Between the two ABS halves of a hand control, something must keep disinfectant out, 1,000 a year. The rims are 2.5 mm wide and follow an outline 178 mm long, with half widths of 48 mm at x = -89, 52 at -26, 39 at -14 and 36 at 89, and corner radii of 14, 10, 10 and 12 mm in that order along the side; six screws pull them to a fixed gap of 1.2 mm, but between the screws the thin walls spring open by a few tenths. A rubber cable guard with a 9.5 mm neck, squeezed in a 9 mm hole, passes through the joint in the middle of the end at x = 89 and seals itself. On one side, at x = -62, the back half's rim is notched over 14 mm for a sealed switch; the switch is glued in, and its body carries the rim on to within 0.1 mm of flush.

The seal must fill a gap that varies along the rim without pushing the halves further apart, so it has to be soft. I use closed-cell silicone sponge, which takes no water and stands up to wiping.

At 2 mm thick it is squeezed by 40 % at the screws, where the gap is 1.2 mm. If the walls open to 1.5 mm between them, 25 % is left. Solid rubber would need far more force for the same squeeze and would bow the case open.

The ring follows the case's outline and is 3 mm wide. That covers the 2.5 mm rim and leaves 0.5 mm inside for a careless fit. At the cable end it is cut away over 9 mm, as the guard's neck fills the joint there.

It is cut flat from sheet on a steel-rule die, a cheap tool that forms the ring in one stroke.

The part in CadQuery (millimetres):

```python
"""Hand control gasket."""

import cadquery as cq

HAND_OUTLINE = [(-89, 48, 14), (-26, 52, 10), (-14, 39, 10), (89, 36, 12)]  # x, half width, corner radius
GASKET_T = 2
GUARD_NECK = 9

points = [(x, -y) for x, y, _ in HAND_OUTLINE] + [(x, y) for x, y, _ in HAND_OUTLINE[::-1]]
gasket = cq.Workplane("XY").polyline(points).close().extrude(GASKET_T)
for x, _, r in HAND_OUTLINE:
    gasket = gasket.edges("|Z").filter(lambda e: abs(e.Center().x - x) < 0.01).fillet(r)

gasket = gasket.faces(">Z").wires().toPending().offset2D(-3).cutBlind(-GASKET_T)

neck = (
    cq.Workplane("XY")
    .center(HAND_OUTLINE[-1][0], 0)
    .rect(10, GUARD_NECK)
    .extrude(GASKET_T)
)

result = gasket.cut(neck)
```
